- Fixed on the shaft of a small DC motor, it drives the first wheel of a servo's gear train.
- Datum: the motor's mounting face, on the shaft axis; mm.
- Shaft: plain steel, 1.5 across, ending at z 3.8. It has no flat or key.
- Motor's centring boss: up to z 1.2.
- Wheel: 48 teeth, module 0.3, pressure angle 20°, shift −0.35, thinned by 0.06, at 8.55 centres, z 2.45 to 3.45, free to float up by 0.2. Ratio 48:9.
- Room: a hole 4.53 across, closed at z 4.05 and open toward the wheel.
- Torque: 15 mN m at stall, reversing sharply.
- Speed: up to 23,000 rpm, greased.
- 50,000 a year; the servo is sold on price.

With a plain shaft, grip alone drives this pinion, so the bore matters most. It is 1.48 mm, held to H6, for a press fit of nominally 0.02 mm. The grip is estimated at 58 mN m or more against the 15 mN m needed, and is still to be tested.

The tooth load is only 15 / 1.35 = 11 N, so brass is strong enough. It is turned, bored and hobbed without hardening, which would disturb the bore.

The ratio asks for nine teeth, and these leave little metal round the shaft. A profile shift of +0.35 raises the root and gives a wall of 0.34 mm; without the shift it would be 0.24 mm.

The pinion is 2.0 mm long, twice the wheel's width. The extra length is for grip, and it covers the wheel's end float. Its top is level with the shaft's end, 0.25 mm under the roof of the hole.

The part in OpenSCAD (millimetres):

```openscad
// Motor pinion. Its lower end is at z = 0 here, which is z 1.8 from the motor's mounting face.

$fn = 96;

MODULE = 0.3;
TEETH = 9;
SHIFT = 0.35;
THINNING = 0.01;
PRESSURE_ANGLE = 20;
ROOT_ROUND = 0.3;
BREAK = 0.1;
PRESS = 0.02;
MOTOR_SHAFT_D = 1.5;
MOTOR_PINION_L = 2.0;

eps = 0.01;
flank_steps = 6;    // per span between two flank points
root_steps = 16;

tip_radius = MODULE * (TEETH / 2 + 1 + SHIFT);
root_radius = MODULE * (TEETH / 2 - 1.25 + SHIFT);
low_radius = root_radius + ROOT_ROUND * MODULE;
base_radius = MODULE * TEETH / 2 * cos(PRESSURE_ANGLE);
pitch = 360 / TEETH;

function polar(radius, angle) = radius * [cos(angle), sin(angle)];
function turned(p, a) = [p.x * cos(a) - p.y * sin(a), p.x * sin(a) + p.y * cos(a)];

// Half angle of the involute tooth at a radius; radial below the base circle.
function half_angle(r) =
    let (
        roll = acos(min(base_radius / r, 1)),
        half = ((PI / 2 + 2 * SHIFT * tan(PRESSURE_ANGLE) - THINNING / MODULE) / TEETH
                + tan(PRESSURE_ANGLE)) * 180 / PI - PRESSURE_ANGLE
    )
    half - tan(roll) * 180 / PI + roll;

// Slope at the first of four points, of the cubic through them.
function end_slope(p, t) =
    let (
        a = (p[1] - p[0]) / (t[1] - t[0]),
        b = (p[2] - p[1]) / (t[2] - t[1]),
        c = (p[3] - p[2]) / (t[3] - t[2]),
        ab = (b - a) / (t[2] - t[0]),
        bc = (c - b) / (t[3] - t[1])
    )
    a + (t[0] - t[1]) * ab
      + (t[0] - t[1]) * (t[0] - t[2]) * (bc - ab) / (t[3] - t[0]);

// A smooth cubic spline through five points.
function spline(p) =
    let (
        h = [for (i = [0:3]) norm(p[i + 1] - p[i])],
        t = [0, h[0], h[0] + h[1], h[0] + h[1] + h[2], h[0] + h[1] + h[2] + h[3]],
        d = [for (i = [0:3]) (p[i + 1] - p[i]) / h[i]],
        m0 = end_slope([p[0], p[1], p[2], p[3]], [t[0], t[1], t[2], t[3]]),
        m4 = end_slope([p[4], p[3], p[2], p[1]], [t[4], t[3], t[2], t[1]]),
        b1 = 2 * (h[0] + h[1]),
        b2 = 2 * (h[1] + h[2]),
        b3 = 2 * (h[2] + h[3]),
        r1 = 3 * (h[1] * d[0] + h[0] * d[1]) - h[1] * m0,
        r2 = 3 * (h[2] * d[1] + h[1] * d[2]),
        r3 = 3 * (h[3] * d[2] + h[2] * d[3]) - h[2] * m4,
        m2 = (r2 - r1 * h[2] / b1 - r3 * h[1] / b3)
             / (b2 - h[2] * h[0] / b1 - h[1] * h[3] / b3),
        m = [m0, (r1 - h[0] * m2) / b1, m2, (r3 - h[3] * m2) / b3, m4]
    )
    [
        for (i = [0:3], j = [0:flank_steps - 1])
            let (u = j / flank_steps, v = 1 - u)
            p[i] * (1 + 2 * u) * v * v + p[i + 1] * u * u * (3 - 2 * u)
            + h[i] * (m[i] * u * v * v - m[i + 1] * u * u * v),
        p[4]
    ];

// The flank of the tooth on +X, from its root to its tip, on the -Y side.
flank = spline([
    for (share = [0, 0.15, 0.4, 0.7, 1])
        let (r = low_radius + (tip_radius - low_radius) * share)
        polar(r, -half_angle(r))
]);

// The arc down to the root between two teeth, drawn about +X, without its ends.
function root_arc() =
    let (
        gap = pitch / 2 - half_angle(low_radius),
        w = low_radius * sin(gap),
        s = low_radius * cos(gap) - root_radius,
        r = (w * w + s * s) / (2 * s),
        sweep = 2 * atan(s / w)
    )
    [
        for (j = [1:root_steps - 1])
            [root_radius + r, 0] + polar(r, 180 + sweep * (1 - 2 * j / root_steps))
    ];

// The outline of a toothed wheel: two flanks and a tip for each tooth, and an arc down to the root between them.
module gear_plan() {
    tooth = concat(
        flank,
        [[tip_radius, 0]],
        [for (i = [len(flank) - 1:-1:0]) [flank[i].x, -flank[i].y]],
        [for (p = root_arc()) turned(p, pitch / 2)]
    );
    polygon([for (k = [0:TEETH - 1], p = tooth) turned(p, k * pitch)]);
}

// The bore, with lead-ins at both ends.
module bore(d, length) {
    r = d / 2;
    rotate_extrude()
        polygon([
            [0, -eps],
            [r + BREAK + eps, -eps],
            [r, BREAK],
            [r, length - BREAK],
            [r + BREAK + eps, length + eps],
            [0, length + eps]
        ]);
}

difference() {
    linear_extrude(height = MOTOR_PINION_L) gear_plan();
    bore(MOTOR_SHAFT_D - PRESS, MOTOR_PINION_L);
}
```
